Each finger of a small gripper stands on two parallel links. This is the one farther from the work; it keeps the fingertip upright. Datum: the lower pivot axis, at mid-width.

- Lower pivot: 3.58 mm shaft that turns with the link; bearing flanges 17.8 mm apart enclose the link
- Upper pivot, 42 mm away: 2 mm shaft in two 2 x 5 x 2.3 mm ball bearings carried by the link; between them a fingertip 12 mm wide, foot radius 3.3 mm, with a 0.1 mm shim on each side
- Swing: 31.6° inward to 18.7° outward
- Neighbouring link: 6 mm thick, eyes of 3.65 mm radius, parallel; its pivots lie 10 mm inward and 2 mm higher
- Load along the link: 35 N in normal grip, 132 N in a jam
- As light as the load allows
- 1,000 a year

The tightest place is the inward end of the swing, where the two links' middle lines are only 7.5 mm apart. A 6 mm bar clears the neighbour's eye there by 0.8 mm.

The width is 17.5 mm, 0.15 mm clear of each flange. A fork 12.3 mm wide, its floor 6.2 mm below the upper pivot's axis and so 9.85 mm from the link's end, takes the fingertip and its shims. Each 2.6 mm cheek holds a bearing against a 0.3 mm lip. The eye's wall beside the bearing is 1.16 mm. The jam load presses the bearings on their seats with 132 / (2 × 5 × 2.3) = 6 MPa.

With so little stress in the bar, a 23.5 x 12.3 mm window takes out about 5 g. A 4 mm crossbar remains between window and fork. A small radial hole takes a set screw that locks the lower shaft.

It is milled from 7075 flat bar. The two bearing seats open to opposite faces, so the bar is indexed half a turn without unclamping, which keeps the pivots parallel.

The part in CadQuery (millimetres):

```python
"""Outer link."""

import math

import cadquery as cq

LINK_LENGTH = 42
LEAD_IN = 0.3
SMALL_LEAD_IN = 0.15
EDGE_BREAK = 0.3
LINK_WIDTH, LINK_THICK, EYE_RADIUS, EYE_BLEND = 17.5, 6, 3.65, 8
FORK_WIDTH, FORK_RADIUS = 12.3, 1.3
OUTER_FORK_DEPTH = 6.2
WINDOW_LENGTH, WINDOW_AT = 23.5, 20
SET_D = 1.6
LINK_SET_Z = 5
TIP_BEARING = (2, 5, 2.3)
TIP_SEAT = TIP_BEARING[1] - 0.01
TIP_LIP_D = 4.2
BASE_BORE = 3.6


def seats(body, y, d, depth, lead_in=LEAD_IN):
    """Bores with a lead-in, from the top and the bottom face."""
    for face in (">Z", "<Z"):
        body = body.faces(face).workplane(origin=(0, y, 0)).cskHole(d, d + 2 * lead_in, 90, depth)
    return body


def bone(length, width, eye, blend):
    x = width / 2
    # the blend's centre is at (x + blend, y)
    y = math.sqrt((eye + blend) ** 2 - (x + blend) ** 2)
    eye_x = (x + blend) * eye / (eye + blend)
    eye_y = y * eye / (eye + blend)
    return (
        cq.Workplane("XY")
        .moveTo(x, length - y)
        .lineTo(x, y)
        .tangentArcPoint((eye_x, eye_y), relative=False)
        .threePointArc((0, -eye), (-eye_x, eye_y))
        .tangentArcPoint((-x, y), relative=False)
        .lineTo(-x, length - y)
        .tangentArcPoint((-eye_x, length - eye_y), relative=False)
        .threePointArc((0, length + eye), (eye_x, length - eye_y))
        .tangentArcPoint((x, length - y), relative=False)
        .close()
    )


def link_fork(depth):
    return (
        cq.Workplane("XY", origin=(0, LINK_LENGTH - depth, 0))
        .box(2 * LINK_THICK, depth + EYE_RADIUS + FORK_RADIUS + 0.2, FORK_WIDTH, centered=(True, False, True))
        .edges("|X")
        .fillet(FORK_RADIUS)
    )


def link_blank(fork_depth):
    """A bar with a barrel for the base shaft at the origin and a fork at its far end, whose two bearings stop on lips."""
    link = (
        bone(LINK_LENGTH, LINK_THICK, EYE_RADIUS, EYE_BLEND)
        .extrude(LINK_WIDTH / 2, both=True)
        .faces("|Z")
        .edges()
        .chamfer(EDGE_BREAK)
        .cut(link_fork(fork_depth))
    )
    link = seats(link, 0, BASE_BORE, LINK_WIDTH)
    link = seats(link, LINK_LENGTH, TIP_SEAT, TIP_BEARING[2], SMALL_LEAD_IN)
    link = link.faces(">Z").workplane(origin=(0, LINK_LENGTH, 0)).hole(TIP_LIP_D)
    set_hole = cq.Workplane("YZ").center(0, LINK_SET_Z).circle(SET_D / 2).extrude(LINK_THICK, both=True)
    return link.cut(set_hole)


def link_window():
    return (
        cq.Workplane("XY", origin=(0, WINDOW_AT, 0))
        .box(2 * LINK_THICK, WINDOW_LENGTH, FORK_WIDTH)
        .edges("|X")
        .fillet(FORK_RADIUS)
    )


result = link_blank(OUTER_FORK_DEPTH).cut(link_window())
```
